- Stub axle that carries one front wheel of a 110 kg skid-steered robot and is driven by a chain sprocket at its inner end.
- Datum: inner face of the inner bearing, counted outward.
- Sprocket: bore 25, from -30 to -8, keyway 8 wide; then a loose spacer up to 0.
- Two 6305 bearings (25 x 62 x 17): 0 to 17 and 25 to 42.
- Lip seal for a 35 mm shaft: 42 to 49.
- Wheel hub: bore 25, from 49.5 to 77.5, keyway 8 wide. Wheel middle at 61.5.
- Sprocket and hub must be drawn up endwise, each from its own end, and the wheel must come off often.
- Loads: 120 N m when a wheel wedges, with 3.7 kN of chain pull at -26; 540 N of weight and 380 N sideways at a tyre radius of 195.
- Mud and water outside; 40 a year.

Chain pull governs. Its lever to the inner bearing's middle is 35 mm: 3.7 kN x 35 = 129 N m, or 84 MPa in a 25 mm shaft. The wheel's side load and weight give about 60. C45 carries both, so I turn the axle from bar, 106.5 mm long.

A 35 mm collar does two jobs: the seal runs on it, and hub and outer bearing are drawn up against its two faces. The bearing seat is 25.01 mm for a light press. Under sprocket and hub the shaft is 24.96, so these slide off by hand. Each end is tapped M10, 20 mm deep, for a bolt that draws up its side. The shaft itself ends 0.5 mm short of the sprocket's and hub's outer faces, so that the bolts press on those, each through a washer 36 mm across and 6 mm thick, as an M10 head would drop into the 25 mm bore.

Keyways are 4 mm deep, 18 mm long at the sprocket and 22 at the hub. The shorter one is the tight spot: 120 N m is 9.6 kN on about 33 mm² of flank, near 290 MPa. That is close to yield, and the bolt's clamping has to help. The axle is blackened.

The model, in build123d:

```python
"""Front axle. Z runs outward from the middle of the hull; the brief's datum, the inner bearing's inner face, is at INNER_X = 172.5."""

import math
from build123d import *

PITCH = {3: 0.5, 4: 0.7, 5: 0.8, 6: 1.0, 8: 1.25, 10: 1.5}
POINT = 140  # drill point
HULL_W = 350
WALL = 2.5
INNER_X = HULL_W / 2 - WALL
WHEEL_X = 234
RIM_T = 2
BOSS_L = 28
STAR_T = 8
BOSS_X = WHEEL_X - RIM_T - STAR_T - 2
AXLE_D, COLLAR_D, SLIP, GRIP = 25, 35, 0.04, 0.01
B6305 = (25, 62, 17)
SPACER_L = 8
SPROCKET_L = 22
STACK_L = 2 * B6305[2] + SPACER_L
LINK_X = INNER_X - SPACER_L - SPROCKET_L
AXLE_KEY = (8, 7)
AXLE_KEY_DEPTH = 4
SHORT_KEY_L, LONG_KEY_L, HUB_KEY_L, AXLE_TAP = 18, 40, 22, 20
AXLE_END = BOSS_X + BOSS_L - 0.5


def outline(points, plane=Plane.XY):
    """A closed sketch through points (x, y), or (x, y, corner radius)."""
    with BuildSketch() as sketch:
        Polygon(*[p[:2] for p in points], align=None)
        for x, y, *radius in points:
            if radius:
                fillet(sketch.vertices().sort_by_distance((x, y, 0))[0], radius[0])
    return plane * sketch.sketch


def chamfered(profile):
    """A turned profile of (r, z) or (r, z, chamfer), with each chamfer as two points."""
    out = []
    for before, here, after in zip([profile[-1], *profile], profile, [*profile[1:], profile[0]]):
        for other in (before, after) if len(here) > 2 else ():
            share = here[2] / math.dist(here[:2], other[:2])
            out.append((here[0] + (other[0] - here[0]) * share, here[1] + (other[1] - here[1]) * share))
        out += [here] * (len(here) == 2)
    return out


def turned(profile, mode=Mode.ADD):
    revolve(outline(chamfered(profile), Plane.XZ), Axis.Z, mode=mode)


def face_at(origin, out):
    """A plane on a face whose outward normal is out."""
    return Plane(origin, z_dir=out)


def drilled_depth(d, depth):
    return depth + 3 * PITCH[d]


def blind_threads(d, places, way, depth):
    """Tapped holes of that full thread depth, on a core that runs three pitches further and ends in the drill's point."""
    core, end = (d - PITCH[d]) / 2, drilled_depth(d, depth)
    shape = [(0, 0), (d / 2, 0), (d / 2, depth), (core, depth), (core, end), (0, end + core / math.tan(math.radians(POINT / 2)))]
    hole = Solid.revolve(outline(shape, Plane.XZ).face(), 360, Axis.Z)
    add([face_at(p, way) * hole for p in places], mode=Mode.SUBTRACT)


def key_seat(width, length, z, floor):
    """A DIN 6885 keyway on the +X side of a shaft along Z."""
    with BuildSketch(Plane.YZ.offset(floor)) as slot:
        with Locations((0, z)):
            SlotOverall(length, width, rotation=90)
    extrude(slot.sketch, 10, mode=Mode.SUBTRACT)


Z = (0, 0, 1)
DOWN = (0, 0, -1)


def axle_profile(start):
    seat, slip, collar = (AXLE_D + GRIP) / 2, (AXLE_D - SLIP) / 2, INNER_X + STACK_L
    return [(0, start + 0.5), (slip, start + 0.5, 1), (slip, INNER_X - 2), (seat, INNER_X - 1), (seat, collar), (COLLAR_D / 2, collar, 0.8),
            (COLLAR_D / 2, BOSS_X, 0.5), (slip, BOSS_X), (slip, AXLE_END, 1), (0, AXLE_END)]


def axle_keys(start):
    """Middle and length of the sprocket key and of the hub key."""
    span = LINK_X + SPROCKET_L - start
    return [(start + span / 2, LONG_KEY_L if span > SPROCKET_L else SHORT_KEY_L), (BOSS_X + BOSS_L / 2, HUB_KEY_L)]


start = LINK_X

with BuildPart() as shaft:
    turned(axle_profile(start))
    for z, length in axle_keys(start):
        key_seat(AXLE_KEY[0], length, z, AXLE_D / 2 - AXLE_KEY_DEPTH)
    blind_threads(10, [(0, 0, start + 0.5)], Z, AXLE_TAP)
    blind_threads(10, [(0, 0, AXLE_END)], DOWN, AXLE_TAP)

result = shaft.part
```
